Background: in the side case of a pipe crawler, a straight row of gears links three wheel axles. This part is the loose gear between its neighbours in the row.

Requirements:
- Turns on a fixed, ground steel pin of 8 mm.
- Meshes on both sides with 34-tooth spur gears of module 1.25, 20 degrees, at centres of 42.5 mm. Their teeth lie from 1.5 to 10.5 mm above the room's floor.
- The room is 11 mm deep, floor to cover, with a round wall of 23.25 mm radius about the pin.
- Passes up to 447 N from tooth to tooth, in both directions, at about 52 rpm.
- Packed in grease and not reachable without opening the case.
- 720 a year.

Centres of 42.5 mm and the mates' module leave one answer for the teeth: 34 again. Their tips reach 22.5 mm, 0.75 mm inside the wall.

An idler's tooth is bent both ways in each turn. 447 N on a 9 mm face gives about 107 MPa at the root, which is modest for case-hardened 16MnCr5, and the hard flanks resist wear in old grease. The blank is turned, hobbed, hardened, then ground in the bore.

The two tooth forces add on the pin to 894 N. I don't run hard steel on hard steel there. The bore is 12 mm and takes a stock sintered bronze bush, 8 x 12 x 10, at 894/80 = 11 MPa.

An 18 mm hub stands out past the teeth on both faces to 10.6 mm in all. It leaves 0.2 mm to floor and cover, so the gear locates itself endwise without washers.

The model, in FreeCAD:

```python
"""Idler. z runs toward the cover from the teeth's lower face, 1.5 above the room's floor; GEAR_FLOOR, SIDE_GEAR_Y and COVER_Y count from the crawler's middle."""

import math

import FreeCAD as App
import Part
from FreeCAD import Vector

LEAD_IN = 0.4
BACKLASH = {1.25: 0.08, 0.7: 0.05}  # by module
COVER_Y = 47.5
SIDE_M, SIDE_TEETH, SIDE_GEAR_Y, SIDE_GEAR_W = 1.25, 34, 38, 9
GEAR_FLOOR = 36.5
IDLER_BORE = 12
SIDES = (-1, 1)
Z = Vector(0, 0, 1)


def polar(radius, degrees):
    return Vector(radius * math.cos(math.radians(degrees)), radius * math.sin(math.radians(degrees)), 0)


def seat(shape, d, depth, top):
    """A reamed or bored hole with its lead-in."""
    hole = Part.makeCylinder(d / 2, depth, Vector(0, 0, top - depth))
    lead_in = Part.makeCone(d / 2, d / 2 + LEAD_IN, LEAD_IN, Vector(0, 0, top - LEAD_IN))
    return shape.cut(hole).cut(lead_in)


def flank(module, teeth, backlash):
    """Radius and half angle of a 20 degree involute tooth at its root, where the involute starts, at its middle and at its tip."""
    pitch_r = module * teeth / 2
    base, root, tip = pitch_r * math.cos(math.radians(20)), pitch_r - 1.25 * module, pitch_r + module

    def involute(r):
        angle = math.acos(min(base / r, 1))
        return math.tan(angle) - angle

    start = max(base, root + 0.1)
    half = (math.pi * module / 2 - backlash) / (2 * pitch_r) + involute(pitch_r)
    return [(r, math.degrees(half - involute(r))) for r in (root, start, 0.6 * start + 0.4 * tip, tip)]


def gear_outline(module, teeth, backlash):
    """Spur teeth, the first on +x."""
    form, step = flank(module, teeth, backlash), 360 / teeth
    rise, fall = ([polar(r, hand * half) for r, half in form] for hand in SIDES)
    tooth = [
        Part.LineSegment(rise[0], rise[1]).toShape(),
        Part.Arc(rise[1], rise[2], rise[3]).toShape(),
        Part.Arc(rise[3], polar(form[-1][0], 0), fall[3]).toShape(),
        Part.Arc(fall[3], fall[2], fall[1]).toShape(),
        Part.LineSegment(fall[1], fall[0]).toShape(),
        Part.Arc(fall[0], polar(form[0][0], step / 2), polar(form[0][0], step - form[0][1])).toShape(),
    ]
    return Part.Face(Part.Wire([edge.rotated(Vector(), Z, k * step) for k in range(teeth) for edge in tooth]))


low, high = GEAR_FLOOR + 0.2 - SIDE_GEAR_Y, COVER_Y - 0.2 - SIDE_GEAR_Y
gear = gear_outline(SIDE_M, SIDE_TEETH, BACKLASH[SIDE_M]).extrude(Z * SIDE_GEAR_W)
gear = gear.fuse(Part.makeCylinder(9, high - low, Vector(0, 0, low))).removeSplitter()
gear = seat(gear, IDLER_BORE, high - low, high)

result = gear
Part.show(result)
```
